In a ball screw's nut, something has to lift the balls out of the screw's groove, carry them over the ridge and drop them one lead back. That is this part. It carries no thrust, only the push of the balls behind, at about 0.8 m/s in grease.

Measure from the screw's axis and the pocket's mid-height. The blind steel pocket has a round back of radius 5 centred 4.4 mm out, so its deepest point is at 9.4, and flat walls 7 mm apart. The part must go in through the nut's 12.5 mm bore.

Balls are 2.381 mm on a 12 mm circle, lead 4 mm right hand. The screw's ridge is 11.6 mm across and centred on the pocket's mid-height. The raceway meets the part 45 degrees to each side with a radius of 1.3 mm.

Volume is 2,500 a year.

At 2,500 a year a mould doesn't pay, so I machine it from C360 brass rod, which cuts cleanly. A slug is turned to 9.96 mm, gripped by its flat ends, and the hollow and the channel are milled.

The slug's own round fits the pocket's back. At 6.96 mm high it leaves 0.02 mm all round for retaining compound, and the steel walls take the balls' push.

The S-shaped channel is 2.5 mm wide, 1.05 of the ball, and opens towards the screw so that a ball-nosed cutter reaches all of it. At mid-crossing a centred ball clears the ridge by 0.14 mm, and 1 mm of brass stays behind the channel. The mouths widen to the raceway's 1.3 mm radius, so there is no step. The hollow has a radius of 5.95 mm, 0.15 clear of the screw. The horns are cut off 4 mm from the axis. The shape is the same either way up, so it can't be fitted wrongly.

CAD program (FreeCAD, mm):

```python
"""Deflector."""

from math import cos, radians, sin
import FreeCAD as App
import Part
from FreeCAD import Vector

LEAD = 4
BALL_CIRCLE = 12
SCREW_D = 11.6
CHANNEL_D, RIDGE_GAP = 2.5, 0.08  # with more room over the ridge
RETURN_ANGLE, CROSSING = 80, 0.8  # a ball is lifted over this angle, and moves back one lead in this share of it
CHANNEL_ANGLES = range(120, 241, 2)  # a little past both ends of the deflector
POCKET_D, POCKET_H, POCKET_OFFSET = 10, 7, 4.4  # blind seat, cut from the bore like a Woodruff keyseat
GLUE_GAP = 0.02  # all round the deflector, for oil-proof retaining compound
DEFLECTOR_BORE, DEFLECTOR_TIP = 11.9, 4  # its horns are cut off so far from the axis
MOUTH_FLARE, MOUTH_ANGLE = 0.05, 45  # channel and raceway widen to the same section where they meet


def ball_centre(angle):
    """One circuit: up the helix, and at 180 degrees over the ridge and one lead back."""
    across = max(-1, min(1, (angle - 180) / (RETURN_ANGLE / 2)))
    back = (1 + sin(radians(90 * max(-1, min(1, across / CROSSING))))) / 2
    lift = ((SCREW_D + CHANNEL_D - BALL_CIRCLE) / 2 + RIDGE_GAP) * cos(radians(90 * abs(across) ** 1.5)) ** 2
    r = BALL_CIRCLE / 2 + lift
    return Vector(r * cos(radians(angle)), r * sin(radians(angle)), LEAD * (angle / 360 - back))


def channel_station(angle):
    """The plane across a return channel, and how much wider the channel is there."""
    way = (ball_centre(angle + 0.1) - ball_centre(angle - 0.1)).normalize()
    x_dir = Vector(1, 0, 0).cross(way).normalize()
    return (App.Placement(ball_centre(angle), App.Rotation(x_dir, way.cross(x_dir), way, "ZXY")),
            MOUTH_FLARE * sin(radians(90 * min(1, abs(angle - 180) / MOUTH_ANGLE))) ** 16)


sections = []
for plane, flare in map(channel_station, CHANNEL_ANGLES):
    r, wall = CHANNEL_D / 2 + flare, 0.6 * CHANNEL_D
    # round floor, straight walls, open to the bore
    floor = Part.Arc(Vector(-r, 0, 0), Vector(0, -r, 0), Vector(r, 0, 0)).toShape()
    walls = Part.makePolygon([Vector(r, 0, 0), Vector(r, wall, 0), Vector(-r, wall, 0), Vector(-r, 0, 0)])
    section = Part.Wire([floor] + walls.Edges)
    section.Placement = plane
    sections.append(section)
channel = Part.makeLoft(sections, True)

# a crescent that fills the pocket
height = POCKET_H - 2 * GLUE_GAP
deflector = Part.makeCylinder(POCKET_D / 2 - GLUE_GAP, height, Vector(-POCKET_OFFSET, 0, -height / 2))
deflector = deflector.cut(Part.makeCylinder(DEFLECTOR_BORE / 2, POCKET_H, Vector(0, 0, -POCKET_H / 2)))
deflector = deflector.cut(Part.makeBox(POCKET_D, POCKET_D, POCKET_H,
                                       Vector(-DEFLECTOR_TIP, -POCKET_D / 2, -POCKET_H / 2)))
deflector = deflector.cut(channel)

result = deflector
Part.show(result)
```
